The motor in a robot joint needs a can that holds its stator true to the reducer. Datum: the reducer's rear flange face, z = 0.

- Reducer: flange 147 mm, twelve M5 screws on a 132 mm circle; its 115 mm body reaches z = 32.5.
- Housing: a ring with a 121 mm bore, its face at z = 5; a 3 mm dowel stands in it at 195°, on the screws' circle. The screws clamp this piece between the two, and everything behind must pass the bore.
- Stator: 100 mm across, z = 42.5 to 62.5, windings 6 mm longer at each end. Its lead leaves at 180°, 44 mm out, with an 18.4 x 7.8 mm plug on it.
- Shaft bearing: 25 x 37 x 7 mm, ending at z = 79.
- Brake: on a rear face at z = 79.5, three M3 on a 72 mm circle at 30°, 150° and 270°.
- End shield: bore 82 mm, reaching 1.5 mm forward of that face; four M3 at x = ±22, y = ±38.1 mm.

Motor torque peaks at 5 N m. 800 a year.

Everything here hangs on concentric bores, so the piece is turned from 6061 bar in two set-ups, then drilled and tapped, and its two slots are milled. A casting would need the same bores cut and would save little more than chips.

The 5 mm flange lies between reducer and housing and shares their twelve screws, so it needs none of its own. The dowel only clocks it and passes a radial slot.

Behind the flange a 120.9 mm pilot fits the housing. Around the reducer's body the wall is just under 3 mm, all that the two neighbours leave. Further back the can narrows to 108 mm, with 4 mm round the stator.

The stator is bonded. Its peak torque loads the bond by 5000 / 50 / (π x 100 x 20) = 0.016 MPa, so screws or keys would add nothing.

The 9 mm rear wall holds the bearing, the brake's threads and the end shield's threads. A slot 23 mm long and 10 mm wide lets the motor's lead through with its plug on. The slot's middle lies 43 mm out, 1 mm further in than the lead, which gives the 7.8 mm plug 0.6 mm of play. At 44 mm the can's 96.2 mm bore in front of the wall would cover the slot's outer edge, and the plug would find 0.4 mm too little room.

The part in OpenSCAD (millimetres):

```openscad
// Large motor carrier.

$fn = 96;
eps = 0.01;

CLEAR = 5.5;  // clearance holes
PIN = 3;
SPIGOT_FIT = 0.1;  // a spigot or pilot is this much under its socket in a casting
SLIP = 0.01;  // the seat of a ring that comes off by hand is this much under it
SLOT_PLAY = 1.5;  // a dowel that only clocks a piece lies in a slot, which is this much longer than wide
BOND = 0.05;  // play of a bonded seat
LEAD = 0.5;  // lead-in chamfers
GEAR_SCREWS = 12;  // in the reducer's flange

gear_od = 147;
gear_pcd = 132;
gear_body = 115;
gear_depth = 32.5;
gear_input = 39.5;

motor_od = 100;
motor_stack = 20;
motor_rim = 2.5;
motor_way = [13, 10];
motor_way_r = 43;

brake_pcd = 72;
BRAKE_ANGLES = [30, 150, 270];

shield_bore = 82;
SHIELD_STEP = 1.5;  // its pilot on the carrier
SHIELD_ANGLE = 60;  // its four M3 screws
pillar_r = 44;

carrier_flange = 5;
pilot = 121;
can = 108;
back = 79.5;
rear_wall = 9;
bearing_od = 37;
CARRIER_PIN_ANGLE = 195;

// heights above the reducer's seat
rotor_z = gear_input + 1;
stator_z = rotor_z + 2;
wall_z = back - rear_wall;

module slot(separation, width) {
    hull()
        for (x = [-separation / 2, separation / 2])
            translate([x, 0]) circle(d = width);
}

module shield_screws() {
    x = pillar_r * cos(SHIELD_ANGLE);
    y = pillar_r * sin(SHIELD_ANGLE);
    for (sx = [-1, 1], sy = [-1, 1])
        translate([sx * x, sy * y]) children();
}

module body() {
    pilot_r = (pilot - SPIGOT_FIT) / 2;
    rim = gear_od / 2;
    step = gear_depth + 3;
    body = gear_body / 2;
    stator = (motor_od + BOND) / 2;
    seat = bearing_od / 2;
    room = motor_od / 2 - motor_rim + 0.6;
    stack_end = stator_z + motor_stack;
    nose = (shield_bore - SLIP) / 2;
    ledge = back - SHIELD_STEP;

    // Outside, from the rear face to the flange's rim
    outside = [
        [nose, back], [nose, ledge], [can / 2, ledge],
        [can / 2, step + pilot_r - can / 2], [pilot_r, step],
        [pilot_r, carrier_flange], [rim, carrier_flange], [rim, 0]
    ];
    // and inside, from the flange's face to the rear
    inside = [
        [body + LEAD, 0], [body, LEAD], [body, gear_depth + 0.5],
        [stator + LEAD, gear_depth + 0.5], [stator, gear_depth + 0.5 + LEAD],
        [stator, stack_end], [room, stack_end], [room, wall_z],
        [seat, wall_z], [seat, back - 0.3], [seat + 0.3, back]
    ];
    rotate_extrude($fn = 360) polygon(concat(outside, inside));
}

difference() {
    body();

    translate([0, 0, -eps]) linear_extrude(carrier_flange + 2 * eps) {
        for (k = [0 : GEAR_SCREWS - 1])
            rotate(360 * k / GEAR_SCREWS) translate([gear_pcd / 2, 0]) circle(d = CLEAR);
        rotate(CARRIER_PIN_ANGLE) translate([gear_pcd / 2, 0]) slot(SLOT_PLAY, PIN);
    }

    translate([0, 0, wall_z - eps]) linear_extrude(rear_wall + 2 * eps) {
        for (a = BRAKE_ANGLES)
            rotate(a) translate([brake_pcd / 2, 0]) circle(1.5);
        // the motor's lead goes through with its plug on; further out, the wall in front would catch the plug
        translate([-motor_way_r, 0]) rotate(90) slot(motor_way[0], motor_way[1]);
        // the end shield's threads go through the rear wall
        shield_screws() circle(1.5);
    }
}
```
